The rear end of a drone needs a housing for a satellite receiver, which must look at the sky, and for two rod antennas on 6.35 mm threaded sockets with 10 mm of thread. Measured from the frame's centre at ground level (x across, y aft, z up), two hexagonal columns 5.4 mm over their corners stand at (±14, 128) between a lower plate at z = 6 and an upper plate at z = 36 that ends at y = 133.5; rubber spacers on them push the housing up from z = 16. The receiver is 22 mm square and 8 mm high, with a shoulder 5.6 mm below its top, two 5.5 mm battery leads pass through on their way aft, and the propellers sweep to within 31 mm of the centre line. It takes the first knock in a bad landing, and 5,000 a year are required.

Metal would screen the receiver and a brittle plastic would crack, so the housing is TPU. At 5,000 a year a mould pays, with 2 mm walls and 1° of draft.

Two round sleeves, 5.8 mm at the top, slide over the columns at any angle of their corners. The columns pass right through, so the upper plate never clamps on soft plastic. At 37.5 mm wide the housing keeps about 12 mm from the propellers.

Behind the plate the roof rises into a cap at z = 51.5. A collar under it grips the receiver lightly. Grip alone fades with heat and scatter, so four barbs reach 0.8 mm under the shoulder and carry it. TPU is soft enough to strip them off the mould, but only once the collar has room to spread. So the pin inside the collar must travel out with the housing for the first 8 mm, until the core round the collar is clear, and be pulled after that.

The back slopes at 45° and is 2.5 mm thick. Its two 6.5 mm antenna holes are drilled after moulding, which saves slides. A comb at the front grips the battery leads, but only by a squeeze of 0.15 mm a side over 3 mm. In silicone insulation about 1 mm thick, with a modulus near 3 MPa, that gives 0.45 MPa on 49 mm², or 22 N, and at a friction of 0.5 about 11 N a lead. A tight battery plug can take more than the two leads' 22 N to part, so a hard tug would still reach their solder joints. A cable tie, pulled tight round both leads just ahead of the comb, must stop them from sliding through.

The model, in CadQuery:

```python
"""Tail housing. The rear columns pass right through its two sleeves; the cap holds the satellite receiver, the slanted back the antennas, whose holes are drilled."""

import math
import cadquery as cq

SIDES = (-1, 1)
DRAFT = 1  # degrees, on the mouldings' deep walls
LEAN = math.tan(math.radians(DRAFT))
PLATE_T = 3
ARM_T = 7
COLUMN_H = 20
BOTTOM_Z = 3  # the craft rests on its bolt heads
ARM_Z = BOTTOM_Z + PLATE_T
MID_Z = ARM_Z + ARM_T
DECK_Z = MID_Z + PLATE_T
TOP_Z = DECK_Z + COLUMN_H
TAIL_COLUMN = (14, 128)
TAIL_W, TAIL_WALL, TAIL_ENDS, TAIL_CORNERS, TAIL_EDGE = 37.5, 2, (123.2, 186.5), (4.7, 5), 2  # width and ends at the rim; front and rear corner; the radius along the deck
TAIL_Z, TAIL_BORE = 16, 5.8  # the round sleeves clear the columns' corners at any angle; rubber spacers press them up to the top plate
RELIEF, RELIEF_PITCH, RELIEF_T, BATTERY_LEAD_D = (2.6, 126.5, 29.5), 6.8, 3, 5.5  # a comb that grips the 10 AWG battery leads
TAIL_SHOULDER, TAIL_RAMP, TAIL_HEEL = 39, (156, 166), 176  # height behind the cap; from y to y that the deck rises to it; y where the rim turns up
TAIL_STERN_Z, TAIL_MOUTH, TAIL_ROOM_Y = 26, 19.6, 132.5  # lower edge of the slanted back; width between the sleeves, and where they end
CAP_ENDS, CAP_CORNERS, CAP_TOP, CAP_CROWN, CAP_BLEND = (139.5, 176.5), (15, 11), 51.5, 4, 3.5  # the tail's cap: from y to y, front and rear corner, height, radii at its top and foot
GPS_Y, GPS_Z = 158.5, CAP_TOP - TAIL_WALL
GPS_SIZE = 22
GPS_COLLAR = (1.2, 7.8)
GPS_GRIP = 0.1
GPS_SHOULDER, GPS_BARB = 5.6, (12, 0.8, 0.2, 0.3)  # a barb in each wall catches the receiver under its shoulder: length, reach, room, height of its flank and of its land
SMA_X = 10.5
SMA_AT = (180.5, 33.5)
SMA_ANGLE = 45
SMA_HOLE = 6.5
SMA_WALL = 2.5


def outline(work, corners):
    """A closed wire on a workplane through corners (x, y, radius), each rounded with its radius."""
    points = [cq.Vector(x, y, 0) for x, y, _ in corners]
    for k, (here, (_, _, r)) in enumerate(zip(points, corners)):
        a, b = [(points[i % len(points)] - here).normalized() for i in (k - 1, k + 1)]
        half = a.getAngle(b) / 2
        start, end = here + a * (r / math.tan(half)), here + b * (r / math.tan(half))
        work = work.lineTo(start.x, start.y) if k else work.moveTo(start.x, start.y)
        if r:
            middle = here + (a + b).normalized() * (r / math.sin(half) - r)
            work = work.threePointArc((middle.x, middle.y), (end.x, end.y))
    return work.close()


def pair(x, y):
    return [(s * x, y) for s in SIDES]


def sma_plane(side):
    """On the slanted back of the tail, with z along an antenna's socket."""
    lean = math.radians(SMA_ANGLE)
    return cq.Plane(origin=(side * SMA_X, *SMA_AT), xDir=(1, 0, 0), normal=(0, math.sin(lean), math.cos(lean)))


def tail_plan(ends, corners, inset, wider=0):
    """A rounded outline at the level of the tail's rim, inset by a wall."""
    half = TAIL_W / 2 + wider - inset
    front, rear = ends[0] + inset, ends[1] - inset
    return outline(
        cq.Workplane("XY", origin=(0, 0, TAIL_Z)),
        [(half, front, corners[0] - inset), (half, rear, corners[1] - inset), (-half, rear, corners[1] - inset), (-half, front, corners[0] - inset)],
    )


def tail_body(inset=0):
    """Deck, shoulder and slanted back, and the cap that grows out of them flush with the sides. With an inset, it is the room inside."""
    deck, shoulder, top = TOP_Z - inset, TAIL_SHOULDER - inset, CAP_TOP - inset
    back = lambda z: SMA_AT[0] + (SMA_AT[1] - z) / math.tan(math.radians(SMA_ANGLE)) - bool(inset) * SMA_WALL / math.sin(math.radians(SMA_ANGLE))
    ahead = TAIL_ENDS[0] - TAIL_WALL
    side = [(ahead, TAIL_Z, 0), (back(TAIL_Z), TAIL_Z, 0), (back(shoulder), shoulder, 3), (TAIL_RAMP[1], shoulder, 8), (TAIL_RAMP[0], deck, 8), (ahead, deck, 0)]
    cap = tail_plan(CAP_ENDS, CAP_CORNERS, inset, 0.05).extrude(top - TAIL_Z + (not inset), taper=DRAFT)
    foot = cq.selectors.BoxSelector(
        (-TAIL_W / 2 - 1, CAP_ENDS[0] - 1, TAIL_STERN_Z), (TAIL_W / 2 + 1, CAP_ENDS[1] + 1, top - 1), boundingbox=True
    )
    part = (
        outline(cq.Workplane("YZ", origin=(-TAIL_W, 0, 0)), side)
        .extrude(2 * TAIL_W)
        .union(cap)
        .edges(foot)
        .fillet(CAP_BLEND + inset)
    )
    if inset:
        return (
            part.edges(">Z")
            .fillet(CAP_CROWN - inset)
            .intersect(tail_plan((TAIL_ROOM_Y - inset, TAIL_ENDS[1]), TAIL_CORNERS, inset).extrude(top, taper=DRAFT))
        )
    return (
        part.intersect(tail_plan(TAIL_ENDS, TAIL_CORNERS, 0).extrude(top - TAIL_Z, taper=DRAFT))
        .faces("%PLANE")
        .filter(lambda f: abs(f.normalAt().x) > 0.99)
        .edges()
        .filter(lambda e: TAIL_STERN_Z < e.BoundingBox().zmin < top - 0.01)
        .fillet(TAIL_EDGE)
        .edges(">Z")
        .fillet(CAP_CROWN)
    )


def tail_room():
    """All that lies under the tail's shell: its room, the mouth between the sleeves, and what is below the rim. The heel is open for the battery leads"""
    roof, far = TOP_Z - TAIL_WALL, 2 * TAIL_W
    below = outline(
        cq.Workplane("YZ", origin=(-far, 0, 0)),
        [(TAIL_ENDS[0] - far, TAIL_Z - far, 0), (TAIL_ENDS[1] + far, TAIL_Z - far, 0), (TAIL_ENDS[1] + far, TAIL_STERN_Z, 0), (TAIL_ENDS[1], TAIL_STERN_Z, 0),
         (TAIL_HEEL, TAIL_Z, 5), (TAIL_ENDS[0] - far, TAIL_Z, 0)],
    ).extrude(2 * far)
    low, high = TAIL_MOUTH / 2, TAIL_MOUTH / 2 - 3 * LEAN * (roof - TAIL_Z)
    mouth = (
        cq.Workplane("XZ", origin=(0, TAIL_ROOM_Y + TAIL_WALL, 0))
        .polyline([(-low, TAIL_Z), (low, TAIL_Z), (high, roof), (-high, roof)])
        .close()
        .extrude(far)
    )
    return below.union(tail_body(TAIL_WALL)).union(mouth)


def tail_bore():
    """A column's way through a sleeve, with its lead-in."""
    mouth = TAIL_BORE / 2 + 0.6 * LEAN * (TOP_Z - TAIL_Z)
    return (
        cq.Workplane("XZ")
        .polyline([(0, TAIL_Z), (mouth + 0.3, TAIL_Z), (mouth, TAIL_Z + 0.3), (TAIL_BORE / 2, TOP_Z), (0, TOP_Z)])
        .close()
        .revolve(360, (0, 0, 0), (0, 1, 0))
    )


def collar_barb():
    """On the collar's left wall, with its lead-in from the mouth; z = 0 is the roof."""
    (length, reach, room, land), (collar, high) = GPS_BARB, GPS_COLLAR
    face, wall, tip, top = (GPS_SIZE - GPS_GRIP) / 2, (GPS_SIZE + collar) / 2, GPS_SIZE / 2 - reach, -GPS_SHOULDER - room
    section = [(wall, top), (face, top), (tip, top - land), (tip, top - 2 * land), (face, -high), (wall, -high)]
    return cq.Workplane("XZ", origin=(0, length / 2, 0)).polyline(section).close().extrude(length)


drilled = True

(x, y, z), (collar, high) = RELIEF, GPS_COLLAR
part = tail_body().cut(tail_room())

slots = (
    cq.Sketch()
    .push(pair(RELIEF_PITCH / 2, 0))
    .circle(BATTERY_LEAD_D / 2 - 0.15)
    .reset()
    .push(pair(RELIEF_PITCH / 2, -(BATTERY_LEAD_D + 1) / 2))
    .trapezoid(BATTERY_LEAD_D, BATTERY_LEAD_D + 1, 85)
    .reset()
)
comb = (
    cq.Workplane("XY", origin=(x, y, TOP_Z - TAIL_WALL / 2))
    .rect(2 * RELIEF_PITCH + 2, RELIEF_T)
    .extrude(z - BATTERY_LEAD_D - TOP_Z + TAIL_WALL / 2, taper=DRAFT)
    .cut(cq.Workplane("XZ", origin=(x, y + RELIEF_T, z)).placeSketch(slots).extrude(2 * RELIEF_T))
)
part = part.union(comb)

outside = cq.Sketch().rect(GPS_SIZE + 2 * collar, GPS_SIZE + 2 * collar).vertices().fillet(2 + collar).reset()
inside = cq.Sketch().rect(GPS_SIZE - GPS_GRIP, GPS_SIZE - GPS_GRIP).vertices().fillet(2).reset()
holder = (
    cq.Workplane("XY", origin=(0, GPS_Y, GPS_Z))
    .placeSketch(outside)
    .extrude(-high, taper=DRAFT)
    .cut(cq.Workplane("XY", origin=(0, GPS_Y, GPS_Z - high)).placeSketch(inside).extrude(high, taper=DRAFT / 2))
)
part = part.union(holder)
for angle in (0, 90, 180, 270):
    part = part.union(collar_barb().rotate((0, 0, 0), (0, 0, 1), angle).translate((0, GPS_Y, GPS_Z)))

for at in pair(*TAIL_COLUMN):
    part = part.cut(tail_bore().translate((*at, 0)))
if drilled:
    for s in SIDES:
        part = part.cut(
            cq.Workplane(sma_plane(s)).workplane(offset=-SMA_WALL - 0.5).circle(SMA_HOLE / 2).extrude(2 * SMA_WALL + 1)
        )

result = part
```
